Two arms, left and right, join a robot's screen to a central post and clamp the plastic head between. One design should serve both sides: 24 a year.

Datum: the screen's centre, in the plane of the head's flat outer face; u outward, v up the slope, depth behind the face.
- Post plate: front face at depth 60, reaching to u = 65, with M5 threads at u = 48, v = ±25.
- Head wall: 4 mm thick. The screen's M4 screws come through it from the front at u = 165, v = ±45, and need threads behind.
- Screen case: reaches u = 148 and depth 40, with a plug behind it on each side at u = 64, v = -85, whose lead runs straight back.
- The head may sit 2 mm high or low along v.
- Load: 65 N pressed backward at the M4 screws of one arm. The screen shouldn't feel springy.

The arm has to pass behind the screen's case, come forward beside it and lie flat behind the head wall. That is a Z, folded from one laser-cut strip.

Stiffness picks the material. The free length from the post plate's edge to the M4 screws is 100 mm. With 2 mm steel, 120 mm wide, 65 N bends it by about 1.3 mm; aluminium of that thickness would give three times as much. The stress is 6.5 N m / 80 mm³ = 81 MPa, fine for DC01.

The inner leg lies on the post plate, 18 mm behind the case. That is short for a straight plug and its lead, but these pass below the arm: their middle is 25 mm from its lower edge at v = -60. The riser stands at u = 153 to 155, 5 mm outside the case. The outer flange has two 5.4 mm holes for M4 clinch nuts, so the screen's screws draw it against the head wall.

The M5 holes are slots along v, with 4 mm between end centres, for the head's 2 mm either way. The shape is symmetrical about v = 0, so turned round it fits the other side.

The model, in CadQuery:

```python
"""Screen wing. Reaches from the post to the back of the head's face, which the monitor's screws draw against it."""

import cadquery as cq

WALL = 4
SETTING = 4
MONITOR_HOLES = [(y, v) for y in (-165, 165) for v in (-45, 45)]
POST_DEPTH = 60
WING_HOLES = [(48, -25), (48, 25)]
WING_T, WING_R, WING_W = 2, 2, 120
WING_LINE = [(30, WING_T / 2 - POST_DEPTH), (154, WING_T / 2 - POST_DEPTH), (154, -WALL - WING_T / 2), (175, -WALL - WING_T / 2)]
CLINCH_HOLE = 5.4
THREAD = {3: (0.5, 2.5, 3.4), 4: (0.7, 3.3, 4.5), 5: (0.8, 4.2, 5.5), 6: (1, 5, 6.6), 8: (1.25, 6.8, 9)}


def slotted(points, z, d, depth, play=SETTING, turn=0):
    """Holes down from z, drawn out by play along x, or turned from it."""
    return cq.Workplane("XY", origin=(0, 0, z)).pushPoints(points).slot2D(play + d, d, turn).extrude(-depth)


def drilled(points, z, d, depth):
    return cq.Workplane("XY", origin=(0, 0, z)).pushPoints(points).circle(d / 2).extrude(-depth)


def folded(line, thickness, radius, width):
    """A Z-shaped strip, bent up and out along the centre line (x, z) and centred on y = 0."""
    (start, low), (web, _), (_, high), (end, _) = line
    t = thickness / 2
    inner = [(web - t, low + t), (web + t, high - t)]
    outer = [(web + t, low - t), (web - t, high + t)]
    profile = [
        (start, low - t), outer[0], inner[1], (end, high - t),
        (end, high + t), outer[1], inner[0], (start, low + t),
    ]
    strip = cq.Workplane("XZ").polyline(profile).close().extrude(width / 2, both=True)
    for corners, r in ((inner, radius), (outer, radius + thickness)):
        a, b = [cq.selectors.NearestToPointSelector((x, 0, z)) for x, z in corners]
        strip = strip.edges(a + b).fillet(r)
    return strip


WING_CLINCH = [(y, v) for y, v in MONITOR_HOLES if y > 0]

result = (
    folded(WING_LINE, WING_T, WING_R, WING_W)
    .cut(slotted(WING_HOLES, WING_T - POST_DEPTH, THREAD[5][2], WING_T, turn=90))
    .cut(drilled(WING_CLINCH, -WALL, CLINCH_HOLE, WING_T))
)
```
